Please design the post that holds a satellite and compass puck above the plastic canopy of a spraying drone. The puck weighs 33 g, so even a 3 g landing loads the post with only 1 N; careless hands will do worse.

Take the canopy's outer face as z = 0. The wall there is 2 mm thick, with a round hole of 11.1 mm that has a flat 4.55 mm from its middle, toward the nose. Below it are an M8 washer, 1.6 mm thick, and a thin M8 nut, 4 mm high. Nothing may reach lower than 11 mm under the face.

The puck has a socket 8.1 mm across and 8 mm deep, with a flat 3.35 mm from its middle, also toward the nose. It is glued on. Its underside must stand at least 25 mm above the canopy, and its 3 mm lead must run down inside the post. The compass must not turn, and the post must not disturb it. It stands in rain and spray. 400 a year.

Aluminium doesn't disturb the compass, and a post that is round apart from two flats is a lathe job. I turn it from 6061-T6 and mill both flats in one set-up, so that they agree in direction. They sit 4.5 mm from the axis on the foot and 3.3 mm at the top.

The stalk is 8 mm across and 38 mm high, which puts the puck's underside 30 mm up. A 4 mm bore passes the lead. At the bottom the stalk widens in a cone to a 16 mm flange, which spreads knocks over the canopy.

Under the flange, an 11 mm spigot is as long as the wall is thick. The washer bears on the spigot's end, so the nut's force doesn't squeeze the plastic. It doesn't grip it either: with 0.05 mm of play all round, a dry post can shift back from the flat and turn almost 2° each way, and rain can creep in under the flange. So I bed it in a 2 mm bead of neutral-cure silicone under the flange, round the spigot. The post is held forward, flat against flat, while the nut is tightened, and tape keeps it there until the silicone has cured, so that the compass sets in line with the nose. Once cured, the silicone seals the hole and keeps the post from turning: on the flange's 104 mm², on average 6.8 mm from the axis, even 0.5 MPa of shear holds 0.35 N m, and the landing's 1 N would need an arm of 350 mm to reach that. A careless hand can twist harder and tear the silicone; the flat then still stops the post within 2°, and it must be bedded afresh. The M8 thread ends 9 mm below the face. The relief above it is 6.2 mm across, which leaves 1.1 mm of wall round the bore.

The part in OpenSCAD (millimetres):

```openscad
// Mast.

$fn = 96;

LEAD = 0.4;
COVER_WALL = 2;
MAST_D = 8;
MAST_L = 38;
MAST_BORE = 4;
MAST_SPIGOT = 11;
MAST_FLATS = [4.5, 3.3];
MAST_THREAD = [-4, -9];
PUCK_SOCKET = 8;

eps = 0.01;

module block(xs, ys, zs) {
    translate([xs[0], ys[0], zs[0]])
        cube([xs[1] - xs[0], ys[1] - ys[0], zs[1] - zs[0]]);
}

// From the threaded stub up to the puck. The washer seats on the spigot, so the
// nut's force doesn't pass through the canopy; silicone under the flange seals
// the hole and keeps the post from turning.
module mast_profile() {
    r = MAST_D / 2;
    bore = MAST_BORE / 2;
    spigot = MAST_SPIGOT / 2;
    start = MAST_THREAD[0];
    tip = MAST_THREAD[1];

    polygon([
        [bore, tip],
        [r - 0.8, tip],
        [r, tip + 0.8],
        [r, start],
        [3.1, start],
        [3.1, -COVER_WALL],
        [spigot, -COVER_WALL],
        [spigot, 0],
        [8, 0],
        [8, 2],
        [r, 10],
        [r, MAST_L - LEAD],
        [r - LEAD, MAST_L],
        [bore, MAST_L]
    ]);
}

module mast() {
    difference() {
        rotate_extrude() mast_profile();

        // Flat on the spigot
        block([-MAST_D, MAST_D], [-MAST_D, -MAST_FLATS[0]], [-COVER_WALL - eps, 0]);

        // Flat in the puck's socket
        block([-MAST_D, MAST_D], [-MAST_D, -MAST_FLATS[1]], [MAST_L - PUCK_SOCKET, MAST_L + eps]);
    }
}

mast();
```
